To raise a sunk socket tower, the user tips up a grip with one fingertip and pulls with up to 150 N. Folded, the grip must lie in the left half of a ring channel, 41.8 to 47 mm from the column's axis and 9.5 mm deep above a deck, with a finger opening 28 mm wide at its left. The disc inside the channel is cut flat 40.7 mm ahead and behind of the middle, so that the grip's ends can turn. The grip turns in seats 4.3 mm wide, on an axis 5 mm left of the column's and 4.85 mm above the deck, held down by a plate that reaches 28.8 mm ahead and behind of the middle; stop blocks 2.8 mm high, whose faces stand 2 mm left of the turning axis and 29 to 38 mm ahead and behind, must end the swing just past upright. It is touched daily in a kitchen, and 50,000 are made a year.

A half ring fills the channel and gives a full grip once upright. Die-cast zinc makes ring, shaft and stops in one piece, parted at mid height, and takes a satin chrome finish.

The ring is 3 mm thick and 9.3 mm high, at 42.5 to 45.5 mm radius, so it clears the disc by 0.7 mm. Its ends are rounded at 4.65 mm about the shaft and clear the deck by 0.2 mm as they turn, or by only 0.05 mm when the shaft sinks through its 0.15 mm of play to the floor of its seats. A lip 2.5 mm deep and 16 mm wide takes the fingertip.

Two levers, 4.2 mm long, meet the blocks at 100°. They also straddle the plate with 0.2 mm at each end, which centres the handle.

Each side carries 75 N, 14.9 mm outside the plate. In the 4 mm shaft that is 75 x 14.9 / 6.28 = 178 MPa, below the 220 MPa or so at which cast zinc yields, but without much to spare. It needs a pull test.

The model, in CadQuery:

```python
"""Handle, folded. z = 0 is the shaft's axis, 4.85 mm above the deck; x = y = 0 is the column's axis."""

from math import radians, sin, tan
import cadquery as cq

ARC_D, ARC_T, ARC_H, PIVOT_X = 91, 3, 9.3, 5
SWING, LEVER_L, LEVER_W, LEVER_Y = 100, 4.2, 8, 33  # two levers on the shaft end its swing
SHAFT_D = 4


def arc():
    """A half ring at -x with round ends, about its parting plane."""
    outer, inner, half = ARC_D / 2, ARC_D / 2 - ARC_T, ARC_H / 2
    section = (
        cq.Sketch()
        .polygon([
            (inner, 0), (inner + 0.2, -half), (outer - 0.12, -half), (outer, 0),
            (outer - 0.12, half), (inner + 0.2, half), (inner, 0),
        ])
        .vertices("<Y or >Y")
        .fillet(0.5)
    )
    ring = cq.Workplane("XZ").placeSketch(section).revolve(360, (0, 0, 0), (0, 1, 0))
    side = (
        cq.Workplane("XZ", origin=(-PIVOT_X, 0, 0))
        .moveTo(0, half)
        .threePointArc((half, 0), (0, -half))
        .hLine(-outer)
        .vLine(ARC_H)
        .close()
        .extrude(ARC_D, both=True)
    )
    return ring.intersect(side)


shaft = (
    cq.Workplane("XZ", origin=(-PIVOT_X, 0, 0))
    .circle(SHAFT_D / 2)
    .extrude((ARC_D - ARC_T - 1) / 2, both=True)
)
handle = arc().union(shaft)

root = SHAFT_D / sin(radians(SWING)) / 2
tip = root - LEVER_L / tan(radians(180 - SWING))
for y in (-LEVER_Y, LEVER_Y):
    lever = (
        cq.Workplane("XZ", origin=(-PIVOT_X, y, 0))
        .polyline([(0, -root), (LEVER_L, -tip), (LEVER_L, tip), (0, root)])
        .close()
        .extrude(LEVER_W / 2, both=True)
    )
    handle = handle.union(lever)

pad = cq.Sketch().rect(2, 12).vertices().fillet(0.8)  # thumb pad
pad_plane = cq.Workplane("XY", origin=(-ARC_D / 2, 0, 0))
handle = handle.union(pad_plane.placeSketch(pad).extrude(2.3, taper=2))
handle = handle.union(pad_plane.placeSketch(pad).extrude(0.5 - ARC_H / 2, taper=2))

lip = (
    cq.Sketch()
    .push([(ARC_T - ARC_D / 2, 0)])
    .rect(5, 16)  # lip for a fingertip
    .reset()
    .vertices()
    .fillet(1)
    .reset()
    .circle(ARC_D / 2 - 1, mode="i")
)
handle = handle.union(cq.Workplane("XY").placeSketch(lip).extrude(2.5, taper=3))

result = handle
```
